Close the top of a 105 g folding toy quadcopter and hold its four arm pivots from above. The origin is on the floor midway between the pivots, nose to −y, in mm. The lower shell's body, 130 × 53, meets it at z = 29; 1.7 × 5 screws rise through hollow posts, 3.5 inside, at (±40, ±47.8) and (±21, −21), with heads at z = 25.5 and shoulders at 26.5. The arms' hubs, 8.2 across, end at z = 31.75. Beside each hub a loose detent spring must be kept from rising: hold it at (±29.7, −41.5), where its top is at z = 28.9, and at (±28.8, 43.3), where it is at 25.5. A switch at (0, 0.5, 40.3) needs 3.2 N over 0.25. A sensor head's oval foot, 25.4 × 31.4, stands at (0, −21.7, 43.8); its 13.2 × 5.6 plug at (0, −18.8) and two hooks at (±6.6, −25.4) pass through and catch at z = 41. Trim screws on at (±10.5, 44.5, 39) and (0, −47.2, 39.2). Expect 1 m falls; 200,000 a year.

Most of this part is a cover, but its four stubs are structure: each closes a pivot from above. I mould it in ABS, parted at the seam, with 1 mm walls.

The stubs' ceilings lie at z = 31.8, which leaves 0.05 over the arm's hub. Bosses reach below the seam into the hollow posts, so at each arm the screw clamps the shells through the pivot. Ribs 1.1 thick stiffen the stubs' roots, where a fall bends them.

The power button is a tongue of the roof, which saves a loose piece. Its neck is 2.7 wide and thinned to 0.5, so it adds little to the switch's 3.2 N. The plunger sits 6.6 from the neck's root, so 0.25 of travel takes about 2° of turn.

A walled socket guides the sensor head's plug with 0.25 of play a side, and its lower edge at z = 41 is the catch for the hooks. Two vents on each side are formed by the cavity, without slides.

The part in CadQuery (millimetres):

```python
"""Upper shell."""

import math
import cadquery as cq

WALL = 1.0
SEAM = 29  # where the two shells meet
PIVOT_X, PIVOT_Y = 40, 47.8
ARM_ANGLE, STUB_ANGLE = 30.5, 29.5  # angles from the cross axis
FRONT_FOLD, REAR_FOLD = 110, 129  # the rear pod tucks into the waist, the front pod lies outside it
CORNERS = {"front left": (1, -1), "front right": (-1, -1), "rear right": (-1, 1), "rear left": (1, 1)}
SMALL_PILOT = 1.15
SMALL_CLEAR = 1.6
SMALL_BOSS = 3.2
SHELL_PILOT = 1.35
SHELL_BOSS = 3.6
SHELL_SCREW_Z = 25.5
PILOT_DEPTH = 3.9  # for a small screw through one wall
WAIST_SCREWS = [(-21, -21), (21, -21)]
RIM = [(0, 59.3), (9, 58.9), (15, 57.7), (18.3, 54), (21, 24.4), (22.4, -9.3), (26.7, -13.3), (26.3, -55.5), (21.6, -62.3), (14.4, -68), (7.5, -70.2), (0, -70.5)]
EAVES = [(0, 55), (6, 54.8), (10.5, 54), (12.6, 51.5), (13, 24), (14.6, -3), (21.5, -21), (21.5, -49), (18, -50.5), (13, -51.5), (7, -52), (0, -52)]
KNEE_Z, EAVES_Z, LEAN = 35, 47, 0.1  # the side wall leans in up to the knee, where the facet begins
ROOF = [(62, 42.2, 4), (45, 44.1, 4.5), (30, 45.2, 5), (0, 46, 5.5), (-20, 46, 5.8), (-37, 45.2, 5.5), (-50, 43.3, 5), (-62, 40, 4), (-73, 35.8, 3)]
CROWN_X = 24
VENT, VENT_PITCH = [(15.2, 20.9), (18.3, 22.8), (18.5, 20.9), (15.3, 19)], 4.2
BUTTON_Y, BUTTON_D, BUTTON_NECK, BUTTON_ROOT, BUTTON_SLOT = 0.5, 6.8, 2.7, 6.4, 0.45
BUTTON_FLEX = 0.5
PLUNGER_Y = BUTTON_Y - 0.7
SCOOP = [(12.8, -50.5), (12.75, -66)]
SCOOP_FLOOR = [(-46, 41.7, 5.2), (-54, 41, 4.7), (-61.6, 40.1, 4), (-68, 39.4, 3.5)]
GRILLE_SLOT = [(12.7, -49.8), (13.8, -51), (13.25, -60), (12.1, -60), (12, -52), (11.3, -51.2)]  # a millimetre wide at its ends
GRILLE_Z = 38.2
GRILLE_SCREW = (0, -47.2)
TURRET_Y, WELL, WELL_Y, WELL_RADII, WELL_Z = -22.2, (26, 32), -21.7, (12.6, 8.5), 43.8  # radii: front, rear
TAIL_WELL, TAIL_Z, TAIL_FLOOR = [(11.8, 32.6), (15.4, 36.5), (15.4, 63)], 39, 1.2
TAIL_WINDOWS = [(44.5, (13, 17)), (37.9, (23, 5.8)), (50.6, (23, 4.8))]  # y and size, under the cap
CAP_HUMP_X = 10.5
LENS_Y = 44.5
STUB = [(-32, 11.3), (4, 7.9), (9, 3.3)]
STUB_TOP = 33
STUB_CEILING = 31.8
STUB_GROOVE, STUB_DIMPLE = (2.4, 3.2), {"front": -12, "rear": -19.5}
ROOT_RIB = (10, 1.1)
UPPER_ROOT_RIBS = [(25, -47), (20, 26), (20, 44)]
SPRING_Z = {"front": 24.9, "rear": 21.5}
NOSE_ANGLE = {"front": 180 - FRONT_FOLD / 2, "rear": 180 - REAR_FOLD / 2}
SPRING_H = 4
SPRING_BEND_R = 1.8
NOSE_Y, NOSE_FLANK, NOSE_FLAT = 6.6, 55, 0.5  # NOSE_Y: the centre of the nose's bend
FULCRUM_X = 13
WELL_WINDOWS = [(-32.2, (15, 5.6)), (-11.2, (15, 5.6))]
TURRET_HOOK_Y = -3.2
TURRET_HOOK_W = 3
TURRET_CATCH_Z = 41
TURRET_PLUG_AT = (0, 3.4)
TURRET_PLUG = (13.2, 5.6)
TURRET_PLUG_PLAY = 0.25
BOARD_T = 0.8
FLIGHT_BOARD_Z = 30
SWITCH_H = 9.5


def pin(at, z0, z1, d, draft=1):
    """A round boss or hole, d across at z0, that narrows toward z1."""
    height = abs(z1 - z0)
    far = d - 2 * height * math.tan(math.radians(draft))
    foot, way = cq.Vector(*at, z0), cq.Vector(0, 0, z1 - z0)
    if draft:
        return cq.Workplane(obj=cq.Solid.makeCone(d / 2, far / 2, height, foot, way))
    return cq.Workplane(obj=cq.Solid.makeCylinder(d / 2, height, foot, way))


def inward(points, by):
    """The corners of a closed outline, moved in by so much."""
    ring = list(zip(points[-1:] + points[:-1], points, points[1:] + points[:1]))
    way = math.copysign(1, sum(b[0] * c[1] - c[0] * b[1] for _, b, c in ring))
    moved = []
    for a, b, c in ring:
        m, n = (cq.Vector(p[1] - q[1], q[0] - p[0], 0).normalized() * way for p, q in ((a, b), (b, c)))
        step = (m + n) * (by / (1 + m.dot(n)))
        moved.append((b[0] + step.x, b[1] + step.y))
    return moved


def polygon_face(points, z):
    return cq.Face.makeFromWires(cq.Wire.makePolygon([cq.Vector(x, y, z) for x, y in points], close=True))


def prism(points, z0, z1, draft=1, radius=0, place=cq.Location()):
    """A rib, pad or pocket with this outline at z0, that narrows toward z1."""
    by, wires = abs(z1 - z0) * math.tan(math.radians(draft)), []
    for z, inset in ((z0, 0), (z1, by)):
        face = polygon_face(inward(points, inset), z)
        if radius:
            face = face.fillet2D(radius - inset, face.Vertices())
        wires.append(face.outerWire())
    return cq.Workplane(obj=cq.Solid.makeLoft(wires, True).moved(place))


def oblong(at, size):
    return [(at[0] + i * size[0] / 2, at[1] + j * size[1] / 2) for i, j in ((1, 1), (-1, 1), (-1, -1), (1, -1))]


def span(x0, x1, y0, y1):
    return [(x1, y1), (x0, y1), (x0, y0), (x1, y0)]


def both_sides(half):
    """A closed outline from its half at +x."""
    return list(half) + [(-x, y) for x, y in reversed(half) if x]


def both_flanks(half):
    """A closed outline from its half at +y."""
    return list(half) + [(x, -y) for x, y in reversed(half) if y]


def polar(r, angle):
    return r * math.cos(math.radians(angle)), r * math.sin(math.radians(angle))


class Corner:
    """One of the four corners of the aircraft."""

    def __init__(self, name):
        self.end = name.split()[0]
        self.sx, self.sy = CORNERS[name]
        self.hand = -self.sx * self.sy  # +1: the arm folds anticlockwise and its propeller turns clockwise
        self.pivot = (self.sx * PIVOT_X, self.sy * PIVOT_Y)
        self.arm = cq.Location((*self.pivot, 0), (0, 0, 1), self.direction(ARM_ANGLE))
        self.stub = cq.Location((*self.pivot, 0), (0, 0, 1), self.direction(STUB_ANGLE))
        self.spring_z = SPRING_Z[self.end]
        # One spring serves both hands, turned over.
        self.spring = (
            self.arm
            * cq.Location((0, 0, 0), (0, 0, 1), -self.hand * (NOSE_ANGLE[self.end] + 90))
            * cq.Location((0, 0, self.spring_z + SPRING_H / 2))
            * cq.Location((0, 0, 0), (1, 0, 0), 90 - 90 * self.hand)
            * cq.Location((0, 0, -SPRING_H / 2))
        )

    def direction(self, angle):
        return (angle if self.sx > 0 else 180 - angle) * self.sy


def flat(place, x, y=0):
    return (place * cq.Location((x, y, 0))).toTuple()[0][:2]


corners = [Corner(name) for name in CORNERS]
LEAF_Y = NOSE_Y + SPRING_BEND_R - 2 * polar(SPRING_BEND_R, NOSE_FLANK)[0] + polar(NOSE_FLAT, NOSE_FLANK)[1]


def curve(points):
    return cq.Edge.makeSpline(points, parameters=list(range(len(points))))


def plan(half, z, inset=0):
    """A shell's outline at one height."""
    p = [cq.Vector(x, y, z) for x, y in inward(both_sides(half), inset)]
    line = cq.Edge.makeLine
    return cq.Wire.assembleEdges([curve(p[-3:] + p[:4]), curve(p[3:6]), line(p[5], p[6]), line(p[6], p[7]), curve(p[7:16]),
                                  line(p[15], p[16]), line(p[16], p[17]), curve(p[17:20])])


def under(rows, lower=0):
    """All that lies under a crowned surface."""
    sections = []
    for y, z, drop in rows:
        top = [cq.Vector(x, y, z - lower * (1.15 + 0.15 * (x / CROWN_X) ** 2) - drop * abs(x / CROWN_X) ** 3) for x in range(-28, 29, 7)]
        skirt = cq.Wire.makePolygon([top[-1], cq.Vector(28, y, 0), cq.Vector(-28, y, 0), top[0]])
        sections.append(cq.Wire.assembleEdges([curve(top), *skirt.Edges()]))
    return cq.Workplane(obj=cq.Solid.makeLoft(sections))


def well_outline(z, inset=0):
    """The oval in which the turret stands."""
    face = polygon_face(inward(oblong((0, WELL_Y), WELL), inset), z)
    face = face.fillet2D(WELL_RADII[0] - inset, sorted(face.Vertices(), key=lambda v: v.Y)[:2])
    return face.fillet2D(WELL_RADII[1] - inset, sorted(face.Vertices(), key=lambda v: v.Y)[-2:]).outerWire()


def upper_stub(end):
    outline = both_flanks(STUB)
    stub = prism(outline, SEAM, STUB_TOP, 2).faces(">Z").edges().chamfer(0.4)
    groove = prism(inward(outline, STUB_GROOVE[0]), STUB_TOP + 0.1, STUB_TOP - 0.25, 20).cut(
        prism(inward(outline, STUB_GROOVE[1]), STUB_TOP + 0.1, STUB_TOP - 0.3, -20)
    )
    return stub.cut(groove).cut(pin((STUB_DIMPLE[end], 0), STUB_TOP + 0.1, STUB_TOP - 0.25, 1.9, 30))


def upper_form(inset=0):
    low, sunk = SEAM - 9 * bool(inset), 0.55 * inset
    scoop = prism(inward(both_sides(SCOOP), -2.1 * inset), 36, 48, -1).cut(under(SCOOP_FLOOR, inset))
    body = cq.Solid.makeLoft(
        [
            plan(RIM, low, inset + LEAN * (low - SEAM)),
            plan(RIM, KNEE_Z - sunk, inset + LEAN * (KNEE_Z - SEAM)),
            plan(EAVES, EAVES_Z - sunk, 1.1 * inset),
        ],
        True,
    )
    well = cq.Solid.makeLoft([well_outline(WELL_Z - inset, 0.1 - inset), well_outline(48, -0.1 - inset)], True)
    form = (
        cq.Workplane(obj=body)
        .intersect(under(ROOF, inset))
        .cut(scoop)
        .cut(cq.Workplane(obj=well))
        .cut(prism(inward(both_sides(TAIL_WELL), -TAIL_FLOOR * inset), TAIL_Z - TAIL_FLOOR * inset, 48, -1))
    )
    for c in corners:
        if inset:
            form = form.union(prism(inward(both_flanks(STUB), inset - 0.1), SEAM - 3, STUB_TOP - (STUB_TOP - STUB_CEILING) * inset / WALL, 2, place=c.stub))
        else:
            form = form.union(cq.Workplane(obj=upper_stub(c.end).val().moved(c.stub)))
    return form


def button_block(z, grow=0):
    base = cq.Workplane("XY", origin=(0, BUTTON_Y, z))
    neck = base.box(BUTTON_NECK + 2 * grow, BUTTON_ROOT - BUTTON_Y + (0 if grow else 1), 3, centered=(True, False, False))
    return base.circle(BUTTON_D / 2 + grow).extrude(3).union(neck)


def shell_screws():
    return [c.pivot for c in corners] + WAIST_SCREWS


def tail_screws():
    return [(-CAP_HUMP_X, LENS_Y), (CAP_HUMP_X, LENS_Y)]


def turret_plug_at():
    return TURRET_PLUG_AT[0], TURRET_Y + TURRET_PLUG_AT[1]


def make_upper_shell():
    top = ROOF[3][1]
    socket = inward(oblong(turret_plug_at(), TURRET_PLUG), -TURRET_PLUG_PLAY)
    hooks = inward(oblong((0, TURRET_Y + TURRET_HOOK_Y), (TURRET_PLUG[0], TURRET_HOOK_W + 0.8)), -0.1)

    fittings = pin(GRILLE_SCREW, GRILLE_Z + WALL, 46, SMALL_BOSS, -1)
    for at in shell_screws():
        fittings = fittings.union(pin(at, SHELL_SCREW_Z + WALL, 44, SHELL_BOSS - 0.2, -0.6))
    fittings = fittings.union(pin((0, PLUNGER_Y), FLIGHT_BOARD_Z + BOARD_T + SWITCH_H + 0.05, top, 1.8, -2))  # the limp tongue lets its plunger rest on the switch
    fittings = fittings.union(prism(oblong((0, BUTTON_Y + 1), (13, 13)), top - 1.5, top, -20, 4))
    fittings = fittings.union(prism(inward([*socket[:2], *((x, hooks[2][1]) for x, _ in socket[2:])], -1.25), TURRET_CATCH_Z, WELL_Z, -1, 1.8))  # the turret's socket
    for x, y in UPPER_ROOT_RIBS:
        for side in (1, -1):
            fittings = fittings.union(prism(oblong((side * x, y), ROOT_RIB), SEAM + 0.3, 44, -0.6))
    fittings = fittings.intersect(upper_form(WALL / 2))

    shell = upper_form().cut(upper_form(WALL)).union(fittings)
    for c in corners:
        shell = shell.union(pin(flat(c.spring, FULCRUM_X - 3, LEAF_Y), c.spring_z + SPRING_H + 0.2, STUB_CEILING + 0.3, 1.6, -1))  # holds the detent spring down
    for at in shell_screws():
        shell = shell.cut(pin(at, SHELL_SCREW_Z, STUB_CEILING - 0.2, SHELL_PILOT, 0))
    shell = shell.cut(pin(GRILLE_SCREW, GRILLE_Z, GRILLE_Z + WALL + PILOT_DEPTH - 0.2, SMALL_PILOT, 0))
    for at in tail_screws():
        shell = shell.cut(pin(at, TAIL_Z - 2, TAIL_Z + 1, SMALL_CLEAR, 0))
    shell = shell.cut(prism(socket, TURRET_CATCH_Z - 0.2, WELL_Z + 1, 0, 0.8))
    shell = shell.cut(prism(inward(socket, 0.1), WELL_Z - 0.5, WELL_Z + 0.1, -40, 0.8))  # lead-in
    shell = shell.cut(prism(hooks, TURRET_CATCH_Z - 0.2, WELL_Z + 1, 0, 0.3))
    for z, radius, windows in ((WELL_Z, 2.7, WELL_WINDOWS), (TAIL_Z, 2, TAIL_WINDOWS)):
        for y, size in windows:
            shell = shell.cut(prism(oblong((0, y), size), z - 2, z + 1, 0, radius))
    shell = shell.cut(prism(both_sides(GRILLE_SLOT), 37, 46, 0))
    for side in (1, -1):
        for k in range(2):
            shell = shell.cut(prism([(side * x, y - k * VENT_PITCH) for x, y in VENT], 35.6, 46, -0.6, 0.3))

    # The power button is a tongue of the shell, with a thin neck.
    shell = shell.cut(button_block(top - 2, BUTTON_SLOT).cut(button_block(top - 2)))
    shell = shell.cut(prism(span(-BUTTON_NECK / 2 - 0.2, BUTTON_NECK / 2 + 0.2, BUTTON_Y + BUTTON_D / 2, BUTTON_ROOT), top - 2, top - BUTTON_FLEX, 5))
    mark = cq.Workplane("XY", origin=(0, BUTTON_Y, top - 0.2))
    symbol = (
        mark.circle(2.2).circle(1.7).extrude(1)
        .cut(mark.moveTo(0, -2).rect(1.6, 2).extrude(1))
        .union(mark.moveTo(0, -1.1).slot2D(2.8, 0.5, 90).extrude(1))
    )
    return shell.cut(symbol)


result = make_upper_shell()
```
